- Joins a carriage inside a housing to a column outside it, which carries a sampling head.
- Datum: lead-screw axis (x, to the right) and the rear yoke's mid-plane (y, to the front), in mm.
- Two yokes, each 160 × 23.3, stand on top at y 0 and 50. Each has M5 screws at x ±35 and 4 mm dowels at ±20.
- Column centre: (160.5, -15.5). It bears from below on a 44 × 30 pad, with four M5 at (±16, ±11) and two 4 mm dowels at x ±18. The column is a square tube, 50.8 inside; its entry is 47 wide.
- The housing wall's inner face is at x 126. Its slot reaches 33 above the chassis; the arm's underside runs at 15.3.
- At the rear stop, a fixed block reaching to x 75 comes within 8 of the rear yoke.
- Ribbon clamps, two M4 each, 35 apart: along x at (99, 25), along y at (117, -15.5).
- Load: 200 N sideways, 235 above the arm's middle.
- 200 a year.

The side push puts 200 × 235 = 47 N m into the arm where it leaves the housing. I take 12.7 mm plate in 6061-T6. Across the column's first screws and dowel some 32 mm of width remain, so the stress is 47,000 / (32 × 12.7² / 6) = 55 MPa, far below yield. The plate also leaves 5 mm under the slot's top for the ribbon.

Under the yokes the plate is 73.3 mm wide, flush with their outer faces, so it adds nothing to the carriage's length. Outside it narrows to 45 mm to enter the column. The wide part ends 3.7 mm short of the wall. The rear edge steps back at 45° only from x 75 on, which keeps it clear of the fixed block.

Dowels set both yokes and the column, and screws only clamp. The plate is drilled first, then held through its own holes while the outline is milled all round with 7 mm corners.

CAD program (FreeCAD, mm):

```python
"""Arm. The carriage's plate, whose arm runs out through the right side to the column.

The brief's datum lies at x = 35, y = 92.5 here; z = 0 is the plate's underside, and the yokes stand on its top.
"""

import FreeCAD as App
import Part
from FreeCAD import Vector

clear = {3: 3.4, 4: 4.5, 5: 5.5}
base_w = 330
side_inset = 1.5
side_x = base_w / 2 - side_inset
screw_x = 35
bush_span = 26.5
bush_groove = 1.6
yoke_w = 160
yoke_t = bush_span - 2 * bush_groove
yoke_ys = (92.5, 142.5)
yoke_bolt_x, yoke_dowel_x = 35, 20
support_w = 150
carriage_y0, carriage_y1 = yoke_ys[0] - yoke_t / 2, yoke_ys[1] + yoke_t / 2
dowel_d = 4
dowel_l = 12
tight = -0.02
arm_t, arm_w = 12.7, 45
loop_x = 134
moving_clip_y = sum(yoke_ys) / 2
slot_clip_x = 152
clip_holes = 35
column_x, column_y = 195.5, 77
column_bolts = [(x, y) for x in (-16, 16) for y in (-11, 11)]
column_dowels = [(-18, 0), (18, 0)]


def about(centre, offsets):
    return [(centre[0] + x, centre[1] + y) for x, y in offsets]


def pair(x, y=0):
    return [(-x, y), (x, y)]


def drill(points, radius, bottom=-1):
    return [Part.makeCylinder(radius, arm_t + 1 - bottom, Vector(x, y, bottom)) for x, y in points]


arm_x0, arm_x1, arm_edge, arm_knee = screw_x - yoke_w / 2, column_x + 23, side_x - 6, screw_x + support_w / 2
arm_y0, arm_y1 = column_y - arm_w / 2, column_y + arm_w / 2
arm_clip_screws = [*about((loop_x, moving_clip_y), pair(clip_holes / 2)), *[(slot_clip_x, column_y + y) for y, _ in pair(clip_holes / 2)]]

outline = [(arm_x0, carriage_y0), (arm_knee, carriage_y0), (arm_knee + carriage_y0 - arm_y0, arm_y0), (arm_x1, arm_y0), (arm_x1, arm_y1), (arm_edge, arm_y1),
           (arm_edge, carriage_y1), (arm_x0, carriage_y1)]
profile = Part.makePolygon([Vector(x, y, 0) for x, y in outline + outline[:1]])
arm = Part.Face(profile).extrude(Vector(0, 0, arm_t))
arm = arm.makeFillet(7, [e for e in arm.Edges if e.BoundBox.ZLength > arm_t / 2])

holes = []
for y in yoke_ys:
    holes += drill(about((screw_x, y), pair(yoke_bolt_x)), clear[5] / 2)
    holes += drill(about((screw_x, y), pair(yoke_dowel_x)), (dowel_d + tight) / 2, arm_t - dowel_l / 2)
holes += drill(about((column_x, column_y), column_bolts), 2.5)
holes += drill(about((column_x, column_y), column_dowels), (dowel_d + tight) / 2)
holes += drill(arm_clip_screws, 2)

result = arm.cut(Part.makeCompound(holes))
Part.show(result)
```
